Beside each drive sprocket of a tracked mower, a gearbox hangs on an upright steel plate, and the lower front corner of that plate needs tying to the track beam. Plate and beam cheek are parallel, with 60 mm between their faces. From the sprocket's axis, the middle of the tie is 240 mm forward and 92 mm down; there the plate reaches 38 mm further forward and down. The head of a wheel screw, on a 30 mm washer, stands on the beam's cheek 166.5 mm below the sprocket's axis, also 240 mm forward. The gearbox reacts with up to 300 N m, which is 1.2 kN at this tie. Mud and wet grass reach it. The yearly need is 400.

A short spacer has to carry a sideways force from one plate to another, so it wants a broad foot more than a thick wall. I take 60 x 60 mm square tube with a 2.5 mm wall, sawn square to 60 mm. Both ends are welded all round.

On the plate, 8 mm remains in front of and below the tube for the weld. On the beam, the tube ends 29.5 mm above the washer of the wheel screw, so a key still reaches it.

The bending is 1.2 kN x 60 mm = 72 N m. With 10.1 cm³ that makes 7 MPa, which S235 carries easily. A solid block would be heavier and no easier to weld. Two square cuts are all the work.

The model, in OpenSCAD:

```openscad
// Plate strut, drawn about the middle of the tie: z = 0 lies on the plate's face, and z runs to the beam's cheek.

$fn = 96;

PLATE = 8;
RAIL = 60;
RAIL_WALL = 2.5;
TRACK_Y = 745;
BEAM_W = 176;
GEAR_Y = 533;
GEAR_HALF = 56;
MOTOR_PLATE_Y = GEAR_Y + GEAR_HALF + PLATE;  // its outer face

module rounded_rectangle(w, h, r) {
    offset(r = r)
        square([w - 2 * r, h - 2 * r], center = true);
}

module tube_section(w, h, wall) {
    difference() {
        rounded_rectangle(w, h, 2 * wall);
        rounded_rectangle(w - 2 * wall, h - 2 * wall, wall);
    }
}

module square_tube(side, wall, length) {
    linear_extrude(height = length)
        tube_section(side, side, wall);
}

module plate_strut() {
    square_tube(RAIL, RAIL_WALL, TRACK_Y - BEAM_W / 2 - MOTOR_PLATE_Y);
}

plate_strut();
```
